Inside a dry camera dome, this bracket carries the port end of a tilting camera's axle, 20 a year. From the tilt axis and the camera's centre plane, its inner face lies 43.5 mm to port and holds a flanged bearing (13 mm outside, 5 wide, flange 15 x 1.1 on the inside); it is screwed to a bulkhead 67 mm aft by two M3 screws 31 mm to port, 12 below and 36 above the axis, and to the end of a 22 x 6.35 mm cross bar by two M3 screws 16 and 28 aft, 42.8 above. A potentiometer sits outside on M3 screws 13 mm above and below the axis, and the camera's 3 mm pin, 18 mm from the axis, reaches 41 mm to port and points aft and 20° down when the camera is level; it must be stopped 82° either way against 0.45 N m.

At 20 a year a bent plate beats a milled bracket: one cut blank of 3.42 mm 5052-H32 and one bend, with a 4 mm inside radius that this alloy takes without cracking. The foot turns inward, over the bulkhead screws. The sheet gives their M3 threads nearly seven turns.

The bearing's seat is reamed after bending to 12.99 mm for a light press, and its flange takes side load on the inner face. The two stops are 3 mm dowels pressed into 2.98 mm holes on the pin's 18 mm circle. Each is set 91.6° from the pin's level position, because the two pins touch 9.6° before their centres meet. At 0.45 N m a stop takes 0.45 / 0.018 = 25 N. The plate runs from 22 mm below the axis to 47 mm above it and is cut away at its upper front corner.

The model, in CadQuery:

```python
"""Port cheek."""

from math import asin, cos, degrees, radians, sin
import cadquery as cq

CLEAR = {1.6: 1.8, 2.5: 2.9, 3: 3.4, 4: 4.5, 6: 6.6, 8: 8.5}  # clearance holes, ISO 273 medium, but for M8, which is held closer than its 9
SHEET = 3.04
PIN_FIT = 0.02  # a dowel's hole is reamed so much under size
BULKHEAD_Y = 70
CAMERA_RANGE = 82
TILT_STOP_D = 3
TILT_STOP_R = 18
TILT_STOP_ANGLE = 20
CHEEK_X, CHEEK_T, CHEEK_R, CHEEK_FOOT, CHEEK_TOP, CHEEK_LOW, CHEEK_NOSE = 43.5, 3.42, 4, 20, 47, 22, 16
CHEEK_SCREWS, CHEEK_SCREW_X = (-12, 36), 31
BAR_Y = 22
BAR_W = 22
BAR_T = 6.35
BAR_SCREW_GAP = 12
TILT_BEARING = 6, 13, 5, 15, 1.1  # F686: bore, outside, width, flange, its thickness
TILT_SEAT = TILT_BEARING[1] - 0.01
POT_SCREWS = 26
SIDES = 1, -1  # port, starboard


def polar(r, angle):
    """A point at an angle from +y toward +x."""
    return r * sin(radians(angle)), r * cos(radians(angle))


CHEEK_BACK = BULKHEAD_Y - SHEET
BAR_Z = CHEEK_TOP - BAR_T / 2 - 1
# (y, z) or (y, z, corner radius)
CHEEK_PLAN = [(CHEEK_BACK, -CHEEK_LOW), (-CHEEK_NOSE, -CHEEK_LOW, 6), (-CHEEK_NOSE, 6, 10), (BAR_Y - BAR_W / 2 - 2, 32), (BAR_Y - BAR_W / 2 - 2, CHEEK_TOP, 2), (CHEEK_BACK, CHEEK_TOP)]
BAR_SCREWS = [(BAR_Y + side * BAR_SCREW_GAP / 2, BAR_Z) for side in SIDES]
PORT_CHEEK_HOLES = [((0, side * POT_SCREWS / 2), 3) for side in SIDES]
TILT_STOPS = [polar(TILT_STOP_R, 90 + TILT_STOP_ANGLE - side * (CAMERA_RANGE + 2 * degrees(asin(TILT_STOP_D / 2 / TILT_STOP_R)))) for side in SIDES]

holes = [*PORT_CHEEK_HOLES, *[(at, TILT_STOP_D - PIN_FIT) for at in TILT_STOPS]]

# the bent sheet
plate = (
    cq.Workplane("XY")
    .polyline([
        (CHEEK_X, -CHEEK_NOSE),
        (CHEEK_X + CHEEK_T, -CHEEK_NOSE),
        (CHEEK_X + CHEEK_T, CHEEK_BACK),
        (CHEEK_X - CHEEK_FOOT, CHEEK_BACK),
        (CHEEK_X - CHEEK_FOOT, CHEEK_BACK - CHEEK_T),
        (CHEEK_X, CHEEK_BACK - CHEEK_T),
    ])
    .close()
    .extrude(CHEEK_TOP, both=True)
    .edges("|Z and >X and >Y")
    .fillet(CHEEK_R + CHEEK_T)
    .edges(cq.selectors.NearestToPointSelector((CHEEK_X, CHEEK_BACK - CHEEK_T, 0)))
    .fillet(CHEEK_R)
)

# its outline, seen from the side
plan = cq.Workplane("YZ").polyline([p[:2] for p in CHEEK_PLAN]).close().extrude(2 * CHEEK_X, both=True)
for y, z, radius in (p for p in CHEEK_PLAN if len(p) > 2):
    plan = plan.edges(cq.selectors.NearestToPointSelector((0, y, z))).fillet(radius)
plate = plate.intersect(plan)

cheek_face = cq.Workplane("YZ", origin=(CHEEK_X + CHEEK_T, 0, 0))
for at, d in [((0, 0), TILT_SEAT), *[(at, CLEAR[3]) for at in BAR_SCREWS], *holes]:
    plate = plate.copyWorkplane(cheek_face).pushPoints([at]).hole(d)

foot_face = cq.Workplane("XZ", origin=(0, CHEEK_BACK - CHEEK_T, 0))
plate = plate.copyWorkplane(foot_face).pushPoints([(CHEEK_SCREW_X, z) for z in CHEEK_SCREWS]).hole(3)

result = plate
```
